A child switches the toy on with this cap, which extends a small slide switch to the outside of the robot's back. It must be easy to spot on a white shell.

All heights are from the switch's top face. The switch's knob is 1.5 mm square, 3 mm high, and travels 2 mm. Over it the shell has a room 3.8 mm wide and 7.2 mm long, up to 3.9 mm. Then comes a wall with a slot of 2.7 x 6.2 mm, and from 5 mm up an open finger recess, 5 x 9 mm. Both long sides lie along the travel. The cap should stand at least 5 mm above the recess's floor.

The switch goes in from inside the shell with its cap already on. Once in, the cap must not come out, however a child pulls: it is small enough to swallow. Dry indoor use. 200,000 a year.

It must pass out through a slot and never follow the finger that pulls it. So it has two steps: a base of 3.5 x 4.4 mm that stays inside, and a blade of 2.3 x 3.4 mm that goes through.

- The base is 3.4 mm wide at its top, under a slot of 2.7 mm, so the wall holds it by about 0.3 mm on each side. A hard pull goes into the shell, once the cap has slid 0.3 mm up the knob.
- Base and blade leave 0.4 mm past both ends of the 2 mm travel, so the switch's own stops decide.
- The blade ends 11 mm above the switch, 6 mm out of the recess's floor. Its top edges are chamfered for the finger.
- A square socket of 1.45 mm, 2.9 mm deep, is pressed on the 1.5 mm knob.

It is moulded in red ABS, so it needs no paint, with draft on both steps. The gate sits on an end of the base, where its mark is hidden and has room.

The model, in CadQuery:

```python
"""Switch cap. Its base is wider than the shell's slot, so it can't be pulled out.
Z = 0 is its underside, 0.1 mm above the switch's top face. The travel is along Y."""

import cadquery as cq

DRAFT = 1
RIB_DRAFT = 0.6
KNOB = (1.5, 3)
CAP_BASE = (3.5, 4.4, 3.5)
CAP_BLADE = (2.3, 3.4, 10.9)

base = cq.Workplane("XY").rect(*CAP_BASE[:2]).extrude(CAP_BASE[2], taper=DRAFT)
blade = (
    cq.Workplane("XY")
    .rect(*CAP_BLADE[:2])
    .extrude(CAP_BLADE[2], taper=RIB_DRAFT)
    .faces(">Z")
    .chamfer(0.4)
)
knob_pocket = cq.Workplane("XY").box(KNOB[0] - 0.05, KNOB[0] - 0.05, 2 * KNOB[1] - 0.2)

cap = base.union(blade).cut(knob_pocket)

result = cap
```
